- Presses a brake shoe down on moving wood. An air cylinder turns its shaft.
- Datum: the shaft's axis, and the rear face of the shoe carrier's lug.
- Shaft: 24.95 mm, weldable steel. Lever and shaft must turn as one.
- A 20 mm pin on the carrier lies 185 mm from the shaft and swivels in the lever.
- The lever works behind the lug. The cylinder's body passes 34 mm behind that face.
- A second link runs parallel in the same plane, 33 mm lower, and keeps the shoe level. Its ends are 22 mm wide.
- Swing: from 5.5 degrees above level to 25.5 below.
- Load: 1,178 N on a 94 mm crank gives about 600 N at the pin; the wood adds 240 N of drag. On the widest wood both act 114 mm in front of the lug's rear face.
- Glue and dust. 40 a year.

What sizes this lever is less the 600 N than where it acts. On the widest wood the shoe is 127 mm to the side of the lever's middle. Press and drag together, 646 N x 127 mm = 82 N m, twist the lever and tilt the pin in its bush.

So I take 25 mm plate. It makes the bush 25 mm long, and tilting presses its ends with 6 x 82,000 / (20 x 25²) = 39 MPa; 15 mm would give over 100 MPa.

The plate is laser-cut from S235, which welds well to the shaft, and zinc plated. The holes are reamed: 25 mm for the shaft, and 23 mm for a bush round the 20 mm pin, exactly 185 mm apart, or the shoe would tilt as it moves.

The arm tapers from 36 to 28 mm. It can't be much deeper at the hub: at the lowest position about 1 mm is left to the end of the link below.

CAD program (build123d, mm):

```python
"""Brake lever, drawn level, with its arm toward -x and the rear toward +y.

The origin is on the shaft's axis, in the lever's front face. That face runs 0.5 mm behind the rear face of the carrier's lug.
"""

from build123d import *

RIGHT = (1, 0, 0)
REAR = (0, 1, 0)
UP = (0, 0, 1)
CUT = Mode.SUBTRACT
BRAKE_SHAFT_D = 25
LINK_L = 185
LEVER_T = 25
LEVER_EYE = 16
LEVER_BUSH = 23


def across(axis, at):
    """Sketch plane square to an axis. Outlines on it are (y, z), (x, z) or (x, y)."""
    return {"x": Plane.YZ.offset(at), "y": Plane.XZ.offset(-at), "z": Plane.XY.offset(at)}[axis]


def sweep_along(sketch, axis, start, end, mode=Mode.ADD):
    extrude(sketch, end - start, dir={"x": RIGHT, "y": REAR, "z": UP}[axis], mode=mode)


def seat(point, way):
    """A place whose z points that way; its x stays along the machine where it can."""
    return Plane(point, x_dir=REAR if way[0] else RIGHT, z_dir=way).location


def seats(points, way):
    return [seat(point, way) for point in points]


def bosses(points, way, d, length, mode=Mode.ADD):
    if points:
        with Locations(*seats(points, way)):
            Cylinder(d / 2, length, align=(Align.CENTER, Align.CENTER, Align.MIN), mode=mode)


def drill(points, way, d, depth):
    bosses(points, way, d, depth, CUT)


hub_r = 20
bore = BRAKE_SHAFT_D
eye_r = LEVER_EYE
bush = LEVER_BUSH
thickness = LEVER_T

with BuildPart() as part:
    with BuildSketch(across("y", 0)) as side:
        Circle(hub_r)
        Polygon((0, 2 - hub_r), (0, hub_r - 2), (-LINK_L, eye_r - 2), (-LINK_L, 2 - eye_r), align=None)
        with Locations((-LINK_L, 0)):
            Circle(eye_r)
    sweep_along(side.sketch, "y", 0, thickness)
    drill([(0, 0, 0)], REAR, bore, thickness)
    drill([(-LINK_L, 0, 0)], REAR, bush, thickness)  # H7

result = part.part
```
